- Holds the waist motor inside a robot's base and lets its belt be tightened. Datum: waist axis, x forward.
- Four bosses face down, with M4 threads at x = −52, y = ±34 and x = −26, y = ±50. The plate is pulled up against them.
- The motor hangs below with its shaft upward at x = −63. It is 40 mm square and weighs 0.61 kg, with a 30 mm pilot and four M4 threads on a 46 mm circle.
- From that position it must slide 2.5 mm toward the waist axis to slip the belt on, and 1 mm away to tighten it.
- Peak belt force is 50 N.
- A 27.5 mm cable tube hangs down the waist axis, put in after the belt. Its pressed-on mouth, 33 mm across, lies level with the plate.
- Three cable bundles need M3 fixing points for tie mounts at x = −78, y = −46, −34 and 36.
- The base is at least 125 mm wide inside at this place; 800 plates a year.

A flat plate does the whole job, so I laser-cut it from 3 mm DC01 with no bends. Sliding the plate rather than the motor keeps the motor's pilot in a close round hole, 30.3 mm, with four plain screw holes round it.

The four slots over the bosses are 8 × 4.5 mm: an M4 clearance hole lengthened by the 3.5 mm of travel. Their centres are shifted 0.75 mm from the threads, because the travel is 2.5 mm one way and only 1 mm the other.

The outline covers the bosses and the cable ties and little else. It is 69 mm long and widens from 104 mm at the rear to 116 mm at the front, where the bosses stand further apart. That fits the base's 125 mm. The front edge stands 18 mm from the waist axis, 1.5 mm clear of the cable tube's mouth. The motor slides in by 2.5 mm, so at a later belt change the mouth must first be pulled off; the bare tube then clears the plate by 1.7 mm.

The three M3 threads for the tie mounts are tapped straight through. In 3 mm of steel they have six turns, enough for a cable tie, so the cables need no bracket of their own.

The part in CadQuery (millimetres):

```python
"""Waist motor plate. The origin is on the motor's shaft axis, 63 mm behind the waist axis; x is forward, and z = 0 is the underside, where the motor seats."""

import math
import cadquery as cq

CLEAR = {4: 4.5}
MOTOR_PLATE_T = 3
WAIST_BOSSES = [(x, s * y) for x, y in ((-52, 34), (-26, 50)) for s in (1, -1)]
MOTOR_PILOT, MOTOR_PCD, MOTOR_SCREW = 30, 46, 4
BELT_TEETH, DRIVEN_TEETH, DRIVER_TEETH = 120, 80, 30
BELT_PITCH = 2
SLIDE_IN, TAKE_UP = 2.5, 1  # travel of a motor on its slots


def pitch_radius(teeth):
    return teeth * BELT_PITCH / (2 * math.pi)


def centres(teeth, driven, driver):
    """Distance between the pulleys that a belt of whole teeth gives."""
    r1, r2, distance = pitch_radius(driven), pitch_radius(driver), teeth
    for _ in range(8):
        a = math.asin((r1 - r2) / distance)
        distance = (teeth * BELT_PITCH - r1 * (math.pi + 2 * a) - r2 * (math.pi - 2 * a)) / (2 * math.cos(a))
    return distance


def both_sides(points):
    """An outline from its upper half."""
    return [*points, *[(x, -y) for x, y in reversed(points) if y]]


MOTOR_X = -centres(BELT_TEETH, DRIVEN_TEETH, DRIVER_TEETH)
AWAY = -1  # the sense of x in which the motor moves to tighten its belt
SLOTS = [(x - MOTOR_X + AWAY * (SLIDE_IN - TAKE_UP) / 2, y) for x, y in WAIST_BOSSES]
BASE_TIES = [(-78, y) for y in (-46, -34, 36)]
TIE_SCREW = 3

plate = (
    cq.Workplane("XY")
    .polyline(both_sides([(-24, 52), (30, 58), (45, 58)]))
    .close()
    .extrude(MOTOR_PLATE_T)
    .edges("|Z")
    .fillet(5)
)

# motor pilot and screws
plate = (
    plate.faces(">Z")
    .workplane(origin=(0, 0, 0))
    .hole(MOTOR_PILOT + 0.3)
    .faces(">Z")
    .workplane(origin=(0, 0, 0))
    .polarArray(MOTOR_PCD / 2, 45, 360, 4)
    .hole(CLEAR[MOTOR_SCREW])
)

# slots on the waist bosses
plate = (
    plate.faces(">Z")
    .workplane(origin=(0, 0, 0))
    .pushPoints(SLOTS)
    .slot2D(CLEAR[4] + SLIDE_IN + TAKE_UP, CLEAR[4])
    .cutThruAll()
)

# tie mounts
plate = (
    plate.faces(">Z")
    .workplane(origin=(0, 0, 0))
    .pushPoints([(x - MOTOR_X, y) for x, y in BASE_TIES])
    .hole(TIE_SCREW)
)

result = plate
```
